One of the robot's thin rods carries a cable. A saddle, 53 mm long and 11 mm wide, sits on one side of the rod; we need its counterpart on the other side.

The rod is a carbon tube, 16 mm across, and its surface must stay whole. Taking the rod's axis as origin, the saddle starts 0.25 mm above it and has two M4 threads at 20 mm to either side. The screws are M4×20 with cap heads, come from below and should hold at least 8 mm of thread.

The pair must not slide along the rod when the cable tugs with about 20 N in fast moves. Keep it light, since the rod swings with it. It is hosed daily. No mould can be paid for. 1000 a year.

To match the saddle, the strap is a round-ended bar of the same 53 × 11 mm outline. It is milled from PA6 block, which grips the carbon tube without scoring it and needs no mould.

A half-round seat of 16 mm takes the rod. The bar stops 0.25 mm below the rod's axis, so a gap of 0.5 mm stays between strap and saddle and the screws clamp the rod first. Under the rod only 3.5 mm of plastic is left, which saves weight and lets the strap bend round the tube. Once the gap has closed, further tightening bends it no more.

The bar's underside is 11.5 mm from the axis. An M4×20 then reaches 8.5 mm past the axis and holds 8.25 mm of thread. The two holes are 4.5 mm, clear of the screws.

The part in build123d (millimetres):

```python
"""Rod strap."""

from build123d import *

CLEAR = {3: 3.4, 4: 4.5, 5: 5.5, 6: 6.6}
ROD_D = 16
CLAMP_T = 11
CLAMP_GAP = 0.25
CLIP_L = 53
CLIP_SCREW = 20
ROD_STRAP_H = 11.5
ALONG_Y = Plane((0, 0, 0), x_dir=(1, 0, 0), z_dir=(0, 1, 0))
low = -ROD_STRAP_H
high = -CLAMP_GAP
seats = [(0, ROD_D)]
hole_d = CLEAR[4]

with BuildPart() as bar:
    with BuildSketch(ALONG_Y.offset(low)):
        SlotOverall(CLIP_L, CLAMP_T)
        with Locations((CLIP_SCREW, 0), (-CLIP_SCREW, 0)):
            Circle(hole_d / 2, mode=Mode.SUBTRACT)
    extrude(amount=high - low)
    for y, d in seats:
        with Locations((0, y, 0)):
            Cylinder(d / 2, CLAMP_T, mode=Mode.SUBTRACT)

result = bar.part
```
